Background: a spring-applied brake on a robot joint's motor shaft is released by a coil. This part houses the coil and springs and forms the magnet. Zero is the floor of its seat; plus is toward the armature.

- Seat: 54 mm recess. Through its floor come three M2.5 screws at radius 24.5 mm, 15° and every 120°, and a key for spring adjusters at radius 24 mm, 0° and every 90°. A 2.6 mm dowel hole lies at radius 24 mm, 45°.
- Coil: 29.2 to 41.8 mm across, 6.6 mm long.
- Armature: 2 mm steel, 53 mm across, 21 mm bore, at +9.2 mm. It must be drawn back 0.2 mm against 80 N.
- Four springs, 3.9 mm outside, 5.7 mm long when fitted.
- Three more M2.5 screws enter from the armature's side, in line with the first.
- Shaft 17 mm, turning. An 11.5 × 5 mm plug and the coil's leads pass at 310°, within 29.5 mm radius.
- 1,000 a year.

The body has to carry flux, so it is mild steel, turned from bar and nickel-plated. It is 53.94 mm across and 9 mm long, which leaves the armature its 0.2 mm.

A groove from 29 to 42 mm, 7 mm deep, takes the coil and leaves an inner and an outer pole. The 2 mm floor is the narrowest flux path on the body: 2π × 14.5 × 2 = 182 mm². With pole faces of about 314 and 640 mm², 80 N of pull needs 0.21 mWb, or 1.15 T in that floor. Mild steel carries this without saturating.

The springs sit in 4.2 mm pockets, 5.5 mm deep, in the outer pole. An M4 thread behind each holds its adjusting screw. The pockets leave walls of about 0.9 mm.

Three M2.5 threads run right through, so one hole serves a screw from each side. The 13 mm notch cuts in to 18 mm radius, far enough to open the coil groove for its leads. A 21 mm bore clears the shaft by 2 mm.

The model, in build123d:

```python
"""Brake body. The brake's magnet yoke.

The floor of its seat, the brief's zero, is at z = 61. Plus z is toward the armature, which is the rear.
"""

import math
from build123d import *

EDGE, LEAD_IN = 0.3, 0.5  # broken edges; chamfers of pilots and seats
SLIP_PLAY = 0.02
DRILL_POINT = 140


def around(count, first=0):
    return [first + k * 360 / count for k in range(count)]


DOWEL_DEPTH = 3.5
DOWEL_HOLE_D = 2.48
BRAKE_DOWEL = (24, 45)
LEAD_ANGLE = 310
LEAD_WAY_W = 13
LEAD_WAY_CORNER = 2.1
BRAKE_D = 54
BRAKE_Z = 61
BRAKE_FACE_Z = 70
BRAKE_BORE_D = 21
COIL_BORE_D, COIL_D, COIL_Z, BRAKE_NOTCH_R = 29, 42, 63, 18
BRAKE_SCREW_R = 24.5
BRAKE_SCREW_ANGLES = around(3, 15)
SPRING_R = 24
SPRING_ANGLES = around(4)
SPRING_POCKET_D = 4.2
SPRING_Z = 64.5


def profile(*corners):
    """A closed turned profile as (diameter, z) points. A third number chamfers that corner."""
    points = []
    for k, (d, z, *size) in enumerate(corners):
        if not size:
            points.append((d, z))
            continue
        for other in (corners[k - 1], corners[(k + 1) % len(corners)]):
            share = size[0] / math.hypot((other[0] - d) / 2, other[1] - z)
            points.append((d + (other[0] - d) * share, z + (other[1] - z) * share))
    return points


BRAKE_BODY = profile(
    (BRAKE_BORE_D, BRAKE_Z, EDGE), (BRAKE_D - 3 * SLIP_PLAY, BRAKE_Z, LEAD_IN), (BRAKE_D - 3 * SLIP_PLAY, BRAKE_FACE_Z, 0.2), (BRAKE_BORE_D, BRAKE_FACE_Z, EDGE))


def section(points):
    with BuildSketch(Plane.XZ) as half:
        Polygon(*[(d / 2, z) for d, z in points], align=None)
    return half.sketch


def ring(bore, outside, z0, z1):
    return section([(bore, z0), (outside, z0), (outside, z1), (bore, z1)])


def point_length(d):
    return d / 2 / math.tan(math.radians(DRILL_POINT / 2))


def blind_hole(d, depth):
    """A drilled hole with its point, from z = 0 down."""
    with BuildPart() as hole:
        revolve(section([(0, 1), (d, 1), (d, -depth), (0, -depth - point_length(d))]), Axis.Z)
    return hole.part


def from_rear(r, angles, z):
    """Places on a bolt circle that look to the rear."""
    return [Rot(0, 0, a) * Pos(r, 0, z) for a in angles]


def from_front(r, angles, z):
    return [place * Rot(180, 0, 0) for place in from_rear(r, angles, z)]


def lead_notch(inner_r, corner, width=LEAD_WAY_W, length=20):
    """The notch that lets the leads pass, open to the outside."""
    with BuildSketch() as notch:
        with Locations(*from_rear(inner_r, [LEAD_ANGLE], 0)):
            RectangleRounded(length, width, corner, align=(Align.MIN, Align.CENTER))
    return notch.sketch


with BuildPart() as body:
    revolve(section(BRAKE_BODY), Axis.Z)
    revolve(ring(COIL_BORE_D, COIL_D, COIL_Z, BRAKE_FACE_Z), Axis.Z, mode=Mode.SUBTRACT)
    extrude(Pos(0, 0, BRAKE_Z) * lead_notch(BRAKE_NOTCH_R, LEAD_WAY_CORNER), BRAKE_FACE_Z - BRAKE_Z, mode=Mode.SUBTRACT)
    with Locations(*from_rear(SPRING_R, SPRING_ANGLES, BRAKE_FACE_Z)):  # spring pockets, M4 behind them
        CounterBoreHole(4 / 2, SPRING_POCKET_D / 2, BRAKE_FACE_Z - SPRING_Z)
    with Locations(*from_rear(BRAKE_SCREW_R, BRAKE_SCREW_ANGLES, BRAKE_FACE_Z)):  # M2.5 through, a screw from each side
        Hole(2.5 / 2)
    with Locations(*from_front(BRAKE_DOWEL[0], BRAKE_DOWEL[1:], BRAKE_Z)):
        add(blind_hole(DOWEL_HOLE_D, DOWEL_DEPTH + 1), mode=Mode.SUBTRACT)

result = body.part
```
